The camera pole needs a foot. The pole is an aluminium tube of 45 mm outside diameter, and its lower end stands 30 mm above the base plate, our datum. It has a 16 mm hole in front at 67 mm, where four leads come out, and a 5.5 mm hole right through, front to back, at 106 mm.

The base plate is 4 mm thick, with six countersunk 4.5 mm holes on a 49 mm circle. A second plate surrounds the foot from 44 to 47 mm, with a hole of 58.4 mm. From 127 mm up, the cover's opening leaves 27.5 mm to the left and right of the axis. That cover can shift 4.75 mm sideways and must not touch.

Someone may pull the head with 50 N, 1,247 mm above the plate. The tube must not rattle, and it must come out for repair. The top of the foot stays in view.

A pull of 50 N at 1,247 mm makes 62 N m, so the foot needs a long grip. I turn it from thick 6061-T6 tube, 133 mm high. A shoulder at 30 mm seats the pole, and a 45.2 mm bore guides it for 103 mm.

The 0.1 mm of play all round would rattle. Two 5 mm slits start 40 mm up, and an M5 bolt through the pole's cross hole draws the halves shut. Flats under its head and nut keep it square.

Six M4 threads take the base screws, with about 850 N on the worst (2M/nr). The lower part is 58 mm across and fits the second plate's hole with 0.2 mm to spare, so that plate helps.

The neck is 50 mm across, which leaves only 2.5 mm beside the cover. Notches 24 mm wide at both sides raise that to 5.6 mm, and the pole itself keeps 5 mm. An 18 mm hole passes the leads. Black anodising finishes what shows.

The part in CadQuery (millimetres):

```python
"""Tube socket."""

import math
import cadquery as cq

SIDES = (1, -1)
PITCH = {2: 0.4, 3: 0.5, 4: 0.7, 5: 0.8, 6: 1.0, 8: 1.0, 12: 1.0}
CLEAR = {2: 2.4, 3: 3.4, 4: 4.5, 5: 5.5}
POINT = math.tan(math.radians(31))  # a drill's point, per mm of radius


def polar(r, angle):
    return r * math.cos(math.radians(angle)), r * math.sin(math.radians(angle))


CHASSIS_T = 4
CHASSIS_Z = 16
CHASSIS_TOP = CHASSIS_Z + CHASSIS_T
TUBE_D = 45
TUBE_Z = 50
SOCKET_H, SOCKET_SEAT, SOCKET_FOOT_R, SOCKET_R, SOCKET_NECK_R, SOCKET_BORE_R = 133, TUBE_Z - CHASSIS_TOP, 29, 27, 25, 22.6
SOCKET_OUTSIDE = [(28.5, 0), (SOCKET_FOOT_R, 0.5), (SOCKET_FOOT_R, 50), (SOCKET_R, 52), (SOCKET_R, 118), (SOCKET_NECK_R, 120), (SOCKET_NECK_R, SOCKET_H - 0.5), (24.5, SOCKET_H)]
SOCKET_INSIDE = [(20, 0), (20, SOCKET_SEAT), (SOCKET_BORE_R, SOCKET_SEAT), (SOCKET_BORE_R, SOCKET_H - 0.8), (23.4, SOCKET_H)]
SOCKET_SCREWS, SOCKET_THREAD, SOCKET_DRILL = [polar(24.5, 60 * k) for k in range(6)], 10, 13
SLIT_W, SLIT_Z, SOCKET_FLAT_Y, SOCKET_FLAT_Z, SOCKET_FLAT_R = 5, 60, 26, 118, 4.5
SOCKET_NOTCH_W, SOCKET_NOTCH_Z = 24, 142  # room for the cover to move sideways
BOLT_Z = 126
CABLE_Z = 87
SOCKET_HOLE = 18


def turned(points):
    """A turned piece, from the (r, z) points of half its section."""
    return cq.Workplane("XZ").polyline(points).close().revolve(360, (0, 0), (0, 1))


def tapped_hole(d, thread, drilled):
    """A blind thread at its major diameter, with the drill's point, toward +z."""
    r = (d - PITCH[d]) / 2
    return turned([(0, 0), (d / 2, 0), (d / 2, thread), (r, thread), (r, drilled), (0, drilled + POINT * r)])


def notch(width, radius, y, z):
    """A cutter along x with rounded corners, from z upward."""
    return (
        cq.Workplane("XY")
        .box(2 * SOCKET_FOOT_R, width, SOCKET_H, centered=(True, True, False))
        .edges("|X")
        .fillet(radius)
        .translate((0, y, z))
    )


socket = turned(SOCKET_OUTSIDE + SOCKET_INSIDE[::-1])

# two slits let the cross bolt draw it shut; flats for head and nut
socket = socket.cut(notch(SLIT_W, SLIT_W / 2 - 0.01, 0, SLIT_Z - CHASSIS_TOP))
socket = socket.cut(notch(SOCKET_NOTCH_W, SOCKET_FLAT_R, 0, SOCKET_NOTCH_Z - CHASSIS_TOP))
for s in SIDES:
    socket = socket.cut(notch(20, SOCKET_FLAT_R, s * (SOCKET_FLAT_Y + 10), SOCKET_FLAT_Z - CHASSIS_TOP - SOCKET_FLAT_R))

bolt_hole = (
    cq.Workplane("XZ", origin=(0, 0, BOLT_Z - CHASSIS_TOP))
    .circle(CLEAR[5] / 2)
    .extrude(TUBE_D, both=True)
)
cable_hole = (
    cq.Workplane("XZ", origin=(0, 0, CABLE_Z - CHASSIS_TOP))
    .circle(SOCKET_HOLE / 2)
    .extrude(TUBE_D)
)
socket = socket.cut(bolt_hole).cut(cable_hole)

screw_hole = tapped_hole(4, SOCKET_THREAD, SOCKET_DRILL)
for x, y in SOCKET_SCREWS:
    socket = socket.cut(screw_hole.translate((x, y, 0)))

result = socket
```
